A robot's rear ball castor needs a mount that takes its load to the gearboxes at either side, since the 4 mm plastic deck above would bend; the worst load is 95 N upward, as the tipped robot falls back. With the deck's underside as height datum, 48 mm above the floor, and x measured rearward from the axle, the castor presses in at x 138 on the centre line: its cup is 45 mm across and 23 mm high, above a 55 mm flange that seats 13.8 mm above the floor. M4 x 20 screws from below reach the gearboxes through the deck at x 53 and 70, 103.5 mm either side; three M4 screws come down through the deck, evenly spaced on a 30 mm circle round the castor with one straight ahead of its centre, and nuts 8 mm across hang under the deck at x 112, 61 mm either side. One is needed a year, and a worn castor must come out.

A central boss holds the castor, and an arm runs from it to each gearbox. Printed PETG makes this branched shape in one piece. It is printed with its deck face down, so the arms bend along their layers.

The boss is 55 mm across, like the castor's flange, and 34.2 mm high. Its seat is bored to 44.92 mm for a press fit, with a 5 mm wall round it and 0.8 mm of room above the cup. An 18 mm hole through the top lets a worn castor be pushed out once the block is off the deck.

Each arm is 13 mm wide and 18 mm deep, and passes the hanging nuts with about 1 mm to spare. The rear gearbox screw lies 124 mm from the castor's centre, so there the arm sees up to 47.5 N x 124 mm = 5.9 N m. With the screw hole taken out, the section has about 309 mm³, so the stress is at most about 19 MPa, under half of what printed PETG bears along its layers.

The gearbox screws sit in 8 mm counterbores, 10 mm below the deck. Three inserts in the boss take the deck screws.

The part in CadQuery (millimetres):

```python
"""Castor block. A boss for the castor's cup and an arm to each gearbox; from the castor's axis x runs across the robot and y forward, and z = 0 meets the deck."""

import math
import cadquery as cq

LEFT, RIGHT = -1, 1
SIDES = (LEFT, RIGHT)
CLEAR = {3: 3.4, 4: 4.5, 5: 5.5}
INSERT_L = {3: 6, 4: 6}  # length of the heat-set inserts
INSERT_ROOM = 3  # hole beyond an insert
DECK_T = 4
LOW_Z = 52
BELLY_Z = LOW_Z - DECK_T
SILL_Y = 103.5
YOKE_SCREWS = [(53, SILL_Y), (70, SILL_Y)]
SEAT_GRIP = 0.08
CASTOR_X = 138
CASTOR_CUP = 45
CASTOR_UP = 23
CASTOR_OUT = 13.8
CASTOR_RIM = 55
CASTOR_ROOM = 0.8
CASTOR_PCD = 30
CASTOR_BLOCK_H, CASTOR_PUSH = BELLY_Z - CASTOR_OUT, 18  # a worn castor is pushed out through that hole
CASTOR_SCREWS = [(CASTOR_PCD / 2 * math.cos(math.radians(a)), CASTOR_PCD / 2 * math.sin(math.radians(a))) for a in (60, 180, 300)]
ARM_W, ARM_H, ARM_PAD_X = 13, 18, (YOKE_SCREWS[0][0], 80)
BELLY_SEAT, BELLY_BORE = 10, 8  # depth of the gearbox screws' seats below the deck; their counterbore

front, rear = (CASTOR_X - x for x in ARM_PAD_X)
knee = CASTOR_X - YOKE_SCREWS[1][0]

arm = (
    cq.Workplane("XY")
    .center(SILL_Y / 2, knee / 2)
    .slot2D(math.hypot(SILL_Y, knee) + ARM_W, ARM_W, math.degrees(math.atan2(knee, SILL_Y)))
    .extrude(-ARM_H)
)
pad = (
    cq.Workplane("XY")
    .center(SILL_Y, (front + rear) / 2)
    .slot2D(front - rear + ARM_W, ARM_W, 90)
    .extrude(-ARM_H)
)
arm = arm.union(pad)
boss = cq.Workplane("XY").circle(CASTOR_RIM / 2).extrude(-CASTOR_BLOCK_H)
seat = (
    cq.Workplane("XY", origin=(0, 0, -CASTOR_BLOCK_H))
    .circle((CASTOR_CUP - SEAT_GRIP) / 2)
    .extrude(CASTOR_UP + CASTOR_ROOM)
)

yoke = (
    arm.union(arm.mirror("YZ"))
    .union(boss)
    .cut(seat)
    .faces("<Z")
    .edges(cq.selectors.RadiusNthSelector(0))
    .chamfer(0.8)
)

deck = cq.Workplane("XY")
screws = [(s * y, CASTOR_X - x) for s in SIDES for x, y in YOKE_SCREWS]
yoke = (
    yoke.copyWorkplane(deck)
    .circle(CASTOR_PUSH / 2)
    .cutBlind(-CASTOR_BLOCK_H)
    .copyWorkplane(deck)
    .pushPoints([(y, -x) for x, y in CASTOR_SCREWS])
    .circle((4 + 1) / 2)
    .cutBlind(-(INSERT_L[4] + INSERT_ROOM))
    .copyWorkplane(deck)
    .pushPoints(screws)
    .circle(CLEAR[4] / 2)
    .cutBlind(-ARM_H)
    .copyWorkplane(cq.Workplane("XY", origin=(0, 0, -BELLY_SEAT)))
    .pushPoints(screws)
    .circle(BELLY_BORE / 2)
    .cutBlind(-ARM_H)
)

result = yoke
```
